- Joins a robot's upper arm to its forearm, and houses the forearm's roll drive.
- Datum: elbow axis at mid-width; x forward, y toward the cable side, z up, in mm.
- Fork of the upper arm: cheeks 92 apart.
- Elbow gear's output at y −37: 56 across, centred by its spigot, 28 × 5 high; eight M4 on 42, one 4 mm dowel. The gear's fixed case, 69 across, reaches to y −40. Opposite, a ball bearing, 58 outside, at y 35 to 42.
- Roll gear on z 20: 79 mm flange seated at x 119, pilot 58, six M4 on 71, one 4 mm dowel; the forearm turns at x 136.
- Roll motor, 40 square and 90 long, behind x 88 on z −12.8. Its plate needs two M3 lug faces at x 91, y ±23, z 10.7. A finger must reach the belt; a 42 mm snap plug for 5.5 mm walls exists.
- Cables, about 22 across, enter through the bearing. The roll motor's end here; the rest, about 18 across, leave through the roll gear.
- Also to be carried: a rear cover at x −40, on four M3 at y ±17, z −35 and 43; an M6 mastering bush on the cable side at x 65, z 18, and a 4 mm mastering notch at the roll joint; inside, an M4 earth screw and an M3 harness bracket; outside, an M4 eye on top for the gripper's cable and an M3 hole for the user's clips.
- Peaks: elbow 73 N m, roll 30 N m.
- Dry hall; 1,500 a year.

The housing must hold two gears square to each other and still be hollow for motor and cables. I cast it in A356 in sand. It is open at front and back; the core is held at the back, where the motor also slides in.

Walls are 4 mm. The body is 88 mm wide between the cheeks, which leaves 2 mm a side. Under the elbow gear's screws the wall is 6 mm: 73 N m at 21 mm radius is 3.5 kN, or 435 N a screw.

The 28 mm spigot bore is finished from the bearing's side, in one set-up with the 58 mm seat, so both lie on one axis. That seat is 8 mm long for a 7 mm ring. The ring floats, and the gear alone locates the housing sideways.

A 42 mm window in the far wall, with a 5.5 mm land, gives a finger access to the belt. Below it, an M4 set screw pushes on the edge of the motor's plate to tension the belt.

The part in FreeCAD (millimetres):

```python
"""Elbow housing."""

import math
import FreeCAD as App
import Part
from FreeCAD import Vector

FRONT, BACK, NEAR, FAR, UP = Vector(1, 0, 0), Vector(-1, 0, 0), Vector(0, 1, 0), Vector(0, -1, 0), Vector(0, 0, 1)
FLIP = App.Placement(Vector(), App.Rotation(FRONT, 180))


def spot(x, y, z, way):
    """A place whose z axis looks that way."""
    across = UP if way.x else FRONT
    return App.Placement(Vector(x, y, z), App.Rotation(across, way.cross(across), way, "ZXY"))


def shift(x, y, z):
    return App.Placement(Vector(x, y, z), App.Rotation())


def lift(z):
    return shift(0, 0, z)


def turn(angle):
    return App.Placement(Vector(), App.Rotation(UP, angle))


def ring(at, circle, count):
    """The places of a bolt circle."""
    return [at * turn(360 * (i + 0.5) / count) * shift(circle / 2, 0, 0) for i in range(count)]


def on_circle(at, d, angle=180):
    """One place on a circle; at 180 degrees it lies midway between two screws."""
    return at * turn(angle) * shift(d / 2, 0, 0)


NOTCH = 4  # width of a mastering notch: a key that drops into both notches of a pair sets the axis
PITCH = {3: 0.5, 4: 0.7, 5: 0.8, 6: 1}
CLEAR = {3: 3.4, 4: 4.5, 5: 5.5, 8: 9}
LEAD_IN = 0.5
DRAFT = 1.5
FLOAT = 0.3
ROUND = 0.5523  # fullness of a section that is a circle; 1 is nearly square
PILOT = 2  # depth of the gears' centring recesses
DOWEL_OUT = 4
GATE_POCKET, GATE_POCKET_DEPTH = 9, 0.6  # under a cover's rim, for the scar of its gate

# Gears: bolt circles are (circle, count), with their thread beside them
A3_NOSE, A3_RACE, A3_OUTPUT, A3_OUTPUT_M = 69, 56, (42, 8), 4
A4_D, A4_PILOT, A4_LENGTH, A4_FIXING, A4_FIXING_M = 79, 58, 30, (71, 6), 4
OUTPUT_SPIGOT = 28
ELBOW_OFFSET = 20
A3_OUT, A4_OUT = -37, 149
OUTPUT_WALL = 6

GEAR_BACK = spot(A4_OUT, 0, ELBOW_OFFSET, FRONT) * lift(-A4_LENGTH)  # the rear face of the A4 gear's flange, looking toward its output
OUTPUT_AT = spot(0, A3_OUT, 0, NEAR)
OUTPUT_SEAT = OUTPUT_AT * FLIP  # the face that the A3 gear's output bears on, looking toward the gear
OUTPUT_HEADS = OUTPUT_AT * lift(OUTPUT_WALL)

MOTOR_AT = spot(88, 0, -12.8, FRONT) * turn(-90)
PLATE_THICK = 3
EARS = [MOTOR_AT * shift(x, y, 0) * lift(PLATE_THICK) * FLIP for x, y in [(-23, 23.5), (23, 23.5)]]  # the tapped lugs that carry the motor plate
BRACKET_AT = spot(-8, 13, 35, BACK) * turn(155)
EARTH_POINT = spot(50, 24, 35, BACK)

ALONG_X = spot(0, 0, 0, FRONT)  # u is z, v is -y
PRINT = 12
GAUGE_M = 6
GAUGE_HEAD = 8
GAUGE_AT = spot(65, 44, 18, NEAR)
ELBOW_BACK, ELBOW_NOSE, ELBOW_WALL, A4_NOTCH_CIRCLE = -40, 135, 4, 89
ELBOW_ROWS = [
    (-58, -24, 32, -28, 28, 0.9),
    (-51, -35, 43, -38, 38, 0.95),
    (ELBOW_BACK, -41, 49, -43, 43, 1),
    (0, -44, 60, -44, 44, 1),
    (60, -42, 67, -44, 44, 1),
    (88, -41, 67, -44, 44, 0.95),
    (108, -35, 66, -45, 45, 0.72),
    (ELBOW_NOSE, -25, 65, -45, 45, ROUND),
    (ELBOW_NOSE + PRINT, -25, 65, -45, 45, ROUND),
]
COVER_SCREWS = [spot(ELBOW_BACK, y, z, BACK) for y in (-17, 17) for z in (-35, 43)]
HOLDER_AT = spot(42, 0, 62.5, UP)  # holder of the gripper's cable
A3_BEARING, A3_BEARING_AT = (45, 58, 7), spot(0, 35, 0, NEAR)  # 6809: with the gear's bearing it takes the tilting moment
WINDOW_AT, PLUG_D, PLUG_WALL = spot(86, -41, 2, FAR), 42, 5.5
TENSIONER_AT, TENSIONER, TENSIONER_BOSS = spot(89.5, -39, -27, FAR), (4, 20), (14, 10)
LUG_KNEE = spot(91, -29.5, 28.5, BACK)  # the motor plate's far lug rises to here, and joins the wall above the window
SIDE_HOLE_AT = spot(97, 44, 11, NEAR)  # for the user's clips


def placed(shape, at):
    return shape.transformed(at.toMatrix())


def rod(at, d, z0, z1):
    """A cylinder on the z axis of a place."""
    return placed(Part.makeCylinder(d / 2, z1 - z0, Vector(0, 0, z0)), at)


def spun(points):
    """A solid of revolution about z through points (r, z)."""
    corners = [Vector(r, 0, z) for r, z in points]
    return Part.Face(Part.makePolygon(corners + corners[:1])).revolve(Vector(), UP, 360)


def slot(length, width, z0, z1):
    """A slot with round ends, running along x from the origin."""
    r = width / 2
    outline = Part.Wire([
        Part.LineSegment(Vector(0, -r, z0), Vector(length, -r, z0)).toShape(),
        Part.Arc(Vector(length, -r, z0), Vector(length + r, 0, z0), Vector(length, r, z0)).toShape(),
        Part.LineSegment(Vector(length, r, z0), Vector(0, r, z0)).toShape(),
        Part.Arc(Vector(0, r, z0), Vector(-r, 0, z0), Vector(0, -r, z0)).toShape(),
    ])
    return Part.Face(outline).extrude(Vector(0, 0, z1 - z0))


def section(s, u0, u1, v0, v1, full):
    """Four quarters of an outline. Both halves lean away from the parting, which lies across v."""
    u, v, slope, quarters = (u0 + u1) / 2, (v0 + v1) / 2, math.tan(math.radians(DRAFT)) * min((full - ROUND) / 0.2, 1), []
    for i, j in ((1, -1), (1, 1), (-1, 1), (-1, -1)):
        a, b = (u1 - u0) / 2, (v1 - v0) / 2
        du = slope * b * full
        poles = [(0, b), (a * full - du, b), (a - du, b * full), (a, 0)]
        curve = Part.BezierCurve()
        curve.setPoles([Vector(u + i * p, v + j * q, s) for p, q in poles])
        quarters.append(curve.toShape())
    return quarters


def even(rows):
    """Rows at even steps, on curves that pass through the given ones and never overshoot them."""
    steps = [math.hypot(b[0] - a[0], max(abs(v - u) for u, v in zip(a[1:5], b[1:5]))) for a, b in zip(rows, rows[1:])]
    rates = [[(v - u) / h for u, v in zip(a, b)] for a, b, h in zip(rows, rows[1:], steps)]
    slopes = [rates[0], *([2 * p * q / (p + q) if p * q > 0 else 0 for p, q in zip(a, b)] for a, b in zip(rates, rates[1:])), rates[-1]]
    out, count = [], max(round(sum(steps) / 11), 14)
    for i in range(count + 1):
        s, k = i * sum(steps) / count, 0
        while k < len(steps) - 1 and s > steps[k]:
            s, k = s - steps[k], k + 1
        t, h = s / steps[k], steps[k]
        out.append([(1 + 2 * t) * (1 - t) ** 2 * a + t * (1 - t) ** 2 * h * p + t * t * (3 - 2 * t) * b + t * t * (t - 1) * h * q for a, b, p, q in zip(rows[k], rows[k + 1], slopes[k], slopes[k + 1])])
    return out


def body(rows, wall=0):
    """A smooth solid through rows, or with wall the room inside it."""
    rows = even(rows)
    pairs = [(rows[max(k - 1, 0)], rows[min(k + 1, len(rows) - 1)]) for k in range(len(rows))]
    rows = [(r[0], *(r[i] + wall * math.hypot(1, (b[i] - a[i]) / (b[0] - a[0])) * (1 if i % 2 else -1) for i in range(1, 5)), r[5]) for r, (a, b) in zip(rows, pairs)]
    solid = Part.makeLoft([Part.Wire(section(*row)) for row in rows], True, False, False, 8)
    return placed(solid, ALONG_X)


def lugs(places, middle, d=9, depth=14, proud=6, length=50):
    """Cast bosses under screws, each tied to the wall that lies away from the line middle."""
    out = []
    for at in places:
        a, b = (at.inverse().multVec(Vector(*p)) for p in middle)
        a, run = Vector(a.x, a.y, 0), Vector(b.x - a.x, b.y - a.y, 0)
        nearest = a + run * min(max(-a.dot(run) / max(run.dot(run), 1e-9), 0), 1)
        angle = math.degrees(math.atan2(-nearest.y, -nearest.x))
        out.append(placed(slot(length, d, -depth, proud), at * turn(angle)))
    return out


def drill_point(d):
    return d / 2 / math.tan(math.radians(59))


def flat(at, length, width):
    """A milled face."""
    return placed(Part.makeBox(length, width, 45, Vector(-length / 2, -width / 2, 0)), at)


def seat(at, d, rise, fit=False):
    r, lead = d / 2, LEAD_IN
    mouth = [(r, rise - lead), (r + lead + 0.2, rise + 0.2), (0, rise + 0.2)] if fit else [(r, rise), (0, rise)]
    return placed(spun([(0, 0), (r, 0), *mouth]), at)


def drilled(places, d, depth):
    hole = spun([(0, 0), (d / 2, 0), (d / 2, -depth), (0, -depth - drill_point(d))])
    return [placed(hole, at) for at in places]


def reamed(at, size, depth):
    d = round(size - 0.2, 1)
    hole = spun([(0, 0), (size / 2, 0), (size / 2, -depth), (d / 2, -depth), (d / 2, -depth - 1), (0, -depth - 1 - drill_point(d))])
    return placed(hole, at)


def tapped(places, m, depth, jig=False, sink=0):
    """Threaded holes. jig: drilled through a bush, off the mill; sink: its countersink."""
    d, bottom, mouth = round(m - PITCH[m], 1), depth + 3 * PITCH[m], 2 * jig
    rim = [(sink / 2 + mouth, mouth), (m / 2, (m - sink) / 2)] if sink else [(m / 2, mouth)]
    hole = spun([(0, mouth), *rim, (m / 2, -depth), (d / 2, -depth), (d / 2, -bottom), (0, -bottom - drill_point(d))])
    return [placed(hole, at) for at in places]


blank = body(ELBOW_ROWS)

hollow = body(ELBOW_ROWS, ELBOW_WALL)
for bosses in [
    rod(GEAR_BACK, 150, -10, 40),
    rod(OUTPUT_HEADS, 78, -20, 1.5),
    [rod(HOLDER_AT, 18, -12, 5), rod(GAUGE_AT, 12, -6.5, 0), rod(A3_BEARING_AT, A3_BEARING[1] + 10, -2.5, 12)],
    lugs([EARTH_POINT], [(0, 0, ELBOW_OFFSET)] * 2, 9, 12, 0),
    lugs([BRACKET_AT], [(0, -40, 0), (0, 40, 0)], 9, 12, 0),
    lugs(COVER_SCREWS, [(0, -20, 4), (0, 20, 4)], depth=13),
    lugs(EARS[:1], [(0, 0, -52)] * 2, 8, 13, 1.5, length=19),
    lugs([LUG_KNEE, EARS[1]], [(0, 0, -40), (0, 0, 60)], 8, 13, 1.5),
    rod(WINDOW_AT, PLUG_D + 11, -PLUG_WALL, 6),
    rod(TENSIONER_AT, TENSIONER_BOSS[0] + 2, -TENSIONER_BOSS[1], 6),
]:
    hollow = hollow.cut(bosses)

cuts = [
    flat(spot(ELBOW_NOSE, 0, ELBOW_OFFSET, FRONT), 104, 104),
    seat(GEAR_BACK, A4_D + 1, 16),
    seat(GEAR_BACK * lift(-12), A4_PILOT, 12, fit=True),
    # Threads and dowel hole for the A4 gear's flange
    tapped(ring(GEAR_BACK, *A4_FIXING), A4_FIXING_M, 12),
    reamed(on_circle(GEAR_BACK, A4_FIXING[0]), A4_FIXING_M, DOWEL_OUT + 1),
    placed(slot(2, NOTCH, -5, 0), on_circle(spot(ELBOW_NOSE, 0, ELBOW_OFFSET, FRONT), A4_NOTCH_CIRCLE, 90)),  # masters A4
    seat(spot(91, 0, ELBOW_OFFSET, BACK), 68, 3),
    tapped(EARS, 3, 8, jig=True),
    flat(spot(ELBOW_BACK, 0, 4, BACK), 104, 100),
    tapped(COVER_SCREWS, 3, 8),
    seat(spot(ELBOW_BACK, 0, ELBOW_ROWS[2][1], BACK) * lift(-GATE_POCKET_DEPTH), GATE_POCKET, GATE_POCKET_DEPTH),
    seat(OUTPUT_SEAT * lift(PILOT), A3_NOSE + 2, 6),
    # The recess round the spigot is clear of the gear, and only sets the casting on its fixture
    seat(OUTPUT_SEAT, A3_RACE + FLOAT, PILOT, fit=True),
    seat(OUTPUT_SEAT * lift(-OUTPUT_WALL - 2), OUTPUT_SPIGOT, OUTPUT_WALL + 2, fit=True),
    drilled(ring(OUTPUT_SEAT, *A3_OUTPUT), CLEAR[A3_OUTPUT_M], OUTPUT_WALL + 2),
    reamed(on_circle(OUTPUT_SEAT, A3_OUTPUT[0]), A3_OUTPUT_M, OUTPUT_WALL + 1),
    seat(OUTPUT_HEADS, 52, 2.5),
    seat(WINDOW_AT, PLUG_D + 4, 4.5),
    seat(WINDOW_AT * lift(-7), PLUG_D, 7, fit=True),
    seat(TENSIONER_AT, TENSIONER_BOSS[0], 5),  # it also lets a blade under the plug's head
    tapped([TENSIONER_AT], TENSIONER[0], TENSIONER_BOSS[1] + 2),
    tapped([SIDE_HOLE_AT], 3, 6, jig=True),
    seat(A3_BEARING_AT * lift(A3_BEARING[2] + 0.5), A3_BEARING[1] + 6, 2),
    seat(A3_BEARING_AT * lift(-0.5), A3_BEARING[1], A3_BEARING[2] + 1, fit=True),  # H7: the outer ring floats, since the gear locates the elbow
    seat(A3_BEARING_AT * lift(-3.5), 54, 3),
    seat(HOLDER_AT, 13, 5),
    tapped([HOLDER_AT], 4, 7),
    tapped([GAUGE_AT], GAUGE_M, 9, jig=True, sink=GAUGE_HEAD),
    tapped([BRACKET_AT], 3, 7.5, jig=True),
    tapped([EARTH_POINT], 4, 7, jig=True),
]

part = blank.cut(hollow)
for cut in cuts:
    part = part.cut(cut)

result = part.removeSplitter()
Part.show(result)
```
